You have the front half of a two-piece air piston for a 20 mm bore. Datum: its front pressure face; forward is positive.

- Rod: 6 mm, standing 8 mm deep in this part, with an M4 stud 8 mm long beyond. 1.2 N m.
- Rear half: its front face is at −13.2. It has an 11 H7 bore 3 mm deep, then an M8 thread for 15 mm. 4 N m. It carries a 19.75 mm wear ring that guides both halves.
- Between the halves: a ring magnet 19 × 12 × 4.
- Seal: U-cup 14 × 20 × 3.
- Cushion: at the end of the stroke, the lips of an 8 mm seal are about 3 mm ahead of the datum. They must have been closed for the last 10 mm. A 9 mm passage, over 20 mm deep, lies ahead.

Air force is 220 N. A spanner must hold the part. 300 a year.

I turn it from 6061-T6, which is light and leaves the magnet's field alone. Spear, seal groove and rod seat come in one chucking, so that the spear runs true to the rod.

The body is 19.4 mm across, 0.3 mm clear of the bore all round, so the wear ring touches and this part doesn't. The spear is 8 mm across and 16 long, tapering to 7 mm over its last 3 mm to find the seal. The full diameter is 13 mm long, and with the lips 3 mm ahead it closes them for 10 mm.

Behind the 14 mm seal groove, an 11.8 mm hub carries the magnet. Then a 10.96 mm pilot centres the rear half, and an M8 stud 12 mm long draws it up against the pilot's end, not against the brittle magnet. Two flats, 17 mm apart on the front flange, take the spanner.

The part in build123d (millimetres):

```python
"""Piston. The front half: its face is at z = 0, and the magnet sits on its hub."""

import math
from build123d import *

SMALL_EDGE = 0.3
BORE = 20
SLIP = 0.04  # off every pilot
LEAD_IN = 0.5
PISTON_CUP = (14, BORE, 3)
CUP_PLAY = 0.5  # a groove is this much longer than its cup
ROD_D = 6
ROD_STUD_M = 4
ROD_STUD_PITCH = 0.7
ROD_PILOT_L = 8  # the rod stands this deep in an H7 bore of the piston
PISTON_D = BORE - 0.6
PISTON_L = 9
PISTON_FLANGE = 2.5
PISTON_TAPPED, PISTON_DRILLED = 18.5, 20.5  # from the spear's tip
PISTON_FLATS = 17
PISTON_PILOT_D, PISTON_PILOT_L = 11, 3  # H7 in the rear half; the pilot's end seats on its floor
SPEAR_D, SPEAR_L, SPEAR_TAPER, SPEAR_TIP_D = 8, 16, 3, 7
PISTON_M = 8
PISTON_STUD_L = 12
PISTON_RELIEF_D = 6.3
PISTON_RELIEF_W = 2
MAGNET_ID = 12
MAGNET_T = 4
RING_PLAY = 0.2  # the magnet's, across its hub and along it
HUB_L = MAGNET_T + RING_PLAY
UP = (Align.CENTER, Align.CENTER, Align.MIN)
DOWN = (Align.CENTER, Align.CENTER, Align.MAX)
CONE = math.tan(math.radians(31))  # height of a 118 degree drill point over its radius


def section(*points):
    """Half a section through the z axis, from (diameter, z) points."""
    with BuildSketch(Plane.XZ) as sketch:
        with BuildLine():
            Polyline(*[(d / 2, z) for d, z in points], close=True)
        make_face()
    return sketch.sketch


def groove(inner, outer, z, width):
    """A square groove from z upward, between two diameters."""
    revolve(section((inner, z), (outer, z), (outer, z + width), (inner, z + width)), Axis.Z, mode=Mode.SUBTRACT)


def well(d, depth):
    """A flat-bottomed hole down from the current locations."""
    Cylinder(d / 2, depth, align=DOWN, mode=Mode.SUBTRACT)


def drilled(d, depth):
    """A hole that ends in the drill's point."""
    well(d, depth)
    with Locations(Location((0, 0, -depth), (180, 0, 0))):
        Cone(d / 2, 0, d / 2 * CONE, align=UP, mode=Mode.SUBTRACT)


def sink(d, size):
    """A 45 degree chamfer at the mouth of a hole."""
    Cone(d / 2, d / 2 + size, size, align=DOWN, mode=Mode.SUBTRACT)


def tapped(d, pitch, depth, drill_depth):
    """A blind thread and the rest of its core hole."""
    well(d, depth)
    drilled(core(d, pitch), drill_depth)


def core(d, pitch):
    """The tap drill."""
    return round(d - pitch + 0.01, 1)


SPEAR_OUTLINE = [(SPEAR_TIP_D, SPEAR_L), (SPEAR_D, SPEAR_L - SPEAR_TAPER), (SPEAR_D, 0), (PISTON_D - 2 * LEAD_IN, 0), (PISTON_D, -LEAD_IN)]
PISTON_GROOVE_W = PISTON_CUP[2] + CUP_PLAY
HUB_D = MAGNET_ID - RING_PLAY
PISTON_SEAT_Z = -PISTON_L - HUB_L - PISTON_PILOT_L
PISTON_TIP_Z = PISTON_SEAT_Z - PISTON_STUD_L
PISTON_BACK = [(PISTON_M - 1.8, PISTON_TIP_Z), (PISTON_M, PISTON_TIP_Z + 0.9), (PISTON_M, PISTON_SEAT_Z),
               (PISTON_PILOT_D - SLIP - 2 * SMALL_EDGE, PISTON_SEAT_Z), (PISTON_PILOT_D - SLIP, PISTON_SEAT_Z + SMALL_EDGE),
               (PISTON_PILOT_D - SLIP, -PISTON_L - MAGNET_T), (HUB_D, SMALL_EDGE - PISTON_L - MAGNET_T), (HUB_D, -PISTON_L)]

with BuildPart() as piston:
    revolve(section((0, SPEAR_L), *SPEAR_OUTLINE, (PISTON_D, -PISTON_L), *PISTON_BACK[::-1], (0, PISTON_TIP_Z)), Axis.Z)
    groove(PISTON_CUP[0], BORE, -PISTON_FLANGE - PISTON_GROOVE_W, PISTON_GROOVE_W)
    groove(PISTON_RELIEF_D, HUB_D, PISTON_SEAT_Z - PISTON_RELIEF_W, PISTON_RELIEF_W)
    with Locations((0, 0, SPEAR_L)):
        well(ROD_D, ROD_PILOT_L)
        sink(ROD_D, 0.2)
        tapped(ROD_STUD_M, ROD_STUD_PITCH, PISTON_TAPPED, PISTON_DRILLED)
    with Locations(*[(0, side * (PISTON_FLATS + BORE) / 2) for side in (-1, 1)]):
        Box(BORE, BORE, PISTON_FLANGE, align=DOWN, mode=Mode.SUBTRACT)

result = piston.part
```
